Design the carrier for a sensor coil of 70 turns of wire, 0.11 mm over its enamel, machine wound at 200,000 a year. It is glued into a ferrite core 8 mm across, over a 3.4 mm post in a cavity 6.4 across and 2.6 deep, whose wall has two opposite slots 1.4 wide, open to the rear. Both wire ends must leave rearwards together through one slot as a twisted pair 0.22 thick, without the first turn's end being trapped under the winding, and the carrier must not turn in the core.

The wire needs 70 x 0.0095 = 0.67 mm². With a 4.6 mm hub and 0.5 mm flanges in a height of 2.4 mm, a winding out to 6 mm has 1.4 x 0.7 mm of room, so it fills 68%, which a machine can wind.

The 3.6 mm bore and 6.2 mm flanges leave 0.1 mm of glue room all round on the post and in the cavity. The rear flange has a notch 1 mm wide that goes right down to the hub, so the inner end leaves without crossing under later turns. Opposite it, an ear 1.1 mm wide reaches 3.9 mm from the axis. It sits in one slot, stops the turning and points the notch at the other slot, yet stays inside the core's outline.

I mould it in PA6. Two mould halves close on a pin that forms the bore, and a rib in one half forms the notch. The halves open along the line from notch to ear, so the rib draws straight out and the hub stays whole.

CAD program (CadQuery, mm):

```python
"""Bobbin."""

import cadquery as cq

BOBBIN_D, BOBBIN_H, BOBBIN_BORE, BOBBIN_WALL = 6.2, 2.4, 3.6, 0.5
LEAD_NOTCH_W = 1  # in the rear flange, down to the hub: lets out both ends of the winding
EAR_W, EAR_R = 1.1, 3.9  # the ear sits in one slot of the core, so that the notch faces the other


def section(*corners):
    """A half section to revolve about Z, from (diameter, z) corners."""
    return cq.Workplane("XZ").polyline([(d / 2, z) for d, z in corners]).close()


hub, back = BOBBIN_BORE + 2 * BOBBIN_WALL, BOBBIN_H - BOBBIN_WALL
bobbin = section(
    (BOBBIN_BORE, 0), (BOBBIN_D, 0), (BOBBIN_D, BOBBIN_WALL), (hub, BOBBIN_WALL),
    (hub, back), (BOBBIN_D, back), (BOBBIN_D, BOBBIN_H), (BOBBIN_BORE, BOBBIN_H),
).revolve(360, (0, 0, 0), (0, 1, 0))
notch = (
    cq.Workplane("XY", origin=(0, 0, back))
    .center(0, (hub + BOBBIN_D) / 2)
    .rect(LEAD_NOTCH_W, BOBBIN_D)
    .extrude(BOBBIN_WALL)
)
ear = (
    cq.Workplane("XY", origin=(0, 0, back))
    .center(0, -(EAR_R + hub / 2) / 2)
    .slot2D(EAR_R - hub / 2, EAR_W, 90)
    .extrude(BOBBIN_WALL)
)

result = bobbin.cut(notch).union(ear)
```
